- Rides on a lift's carriage and tells a fixed inductive sensor that the carriage is near the top.
- Datum: carriage side face y = 0, with y outward; midway between its two M3 threads, which lie at x 0, z ±12.5.
- Sensor: 4 mm rated range; body from y 2 to 12. Its active face is 7 across, centred at y 7, looks toward +x and lies at x -14, recessed 0.2.
- Travel: the active face's centre is at z 21.5 when it must first be fully covered, and at z 9.5 at the top stop.
- The gap must be adjustable, to take up tolerances.
- Passing speed 100 mm/s; no other load.
- Dry room air, no painting. 200 a year.

Ferritic 430 is the choice because an inductive sensor sees it from further off than austenitic steel, and it needs no paint.

A 4 mm sensor is rated on a target 12 square, three times its range. The flag is therefore 12 thick and covers y 0 to 12, which takes in the whole active face from 3.5 to 10.5. It is 50 tall. Its top at z 25 just covers the face at the first position, and it still covers it at the stop.

The back edge lies at x -12.5, a gap of 1.5, or 1.7 to the recessed face. The assured range is 0.81 x 4 = 3.24, and about 0.85 of that for this steel is 2.75, so there is margin. Slots for the two M3 screws move the flag 1 either way, and a feeler sets the gap.

It is milled from flat bar in two set-ups, then tumbled and passivated.

The model, in CadQuery:

```python
"""Home flag. Ferritic, which an inductive sensor sees from further off than austenitic steel.

The carriage's threads lie at x = 32 here, which is x = 0 in the brief; y and z are the same.
"""

import cadquery as cq

CLEAR = {2: 2.2, 3: 3.4, 4: 4.5, 5: 5.5, 6: 6.6}
SIDE_HOLE_X = 32
FLAG_BACK, FLAG_FRONT, FLAG_H = 19.5, 37, 50
FLAG_T = 12
FLAG_HOLES = [(SIDE_HOLE_X, z) for z in (-12.5, 12.5)]
FLAG_SET = 1  # slots under the screw heads set the sensor's gap by so much each way

flag = (
    cq.Workplane("XZ")
    .moveTo((FLAG_BACK + FLAG_FRONT) / 2, 0)
    .rect(FLAG_FRONT - FLAG_BACK, FLAG_H)
    .pushPoints(FLAG_HOLES)
    .slot2D(2 * FLAG_SET + CLEAR[3], CLEAR[3])
    .extrude(-FLAG_T)
)

result = flag
```
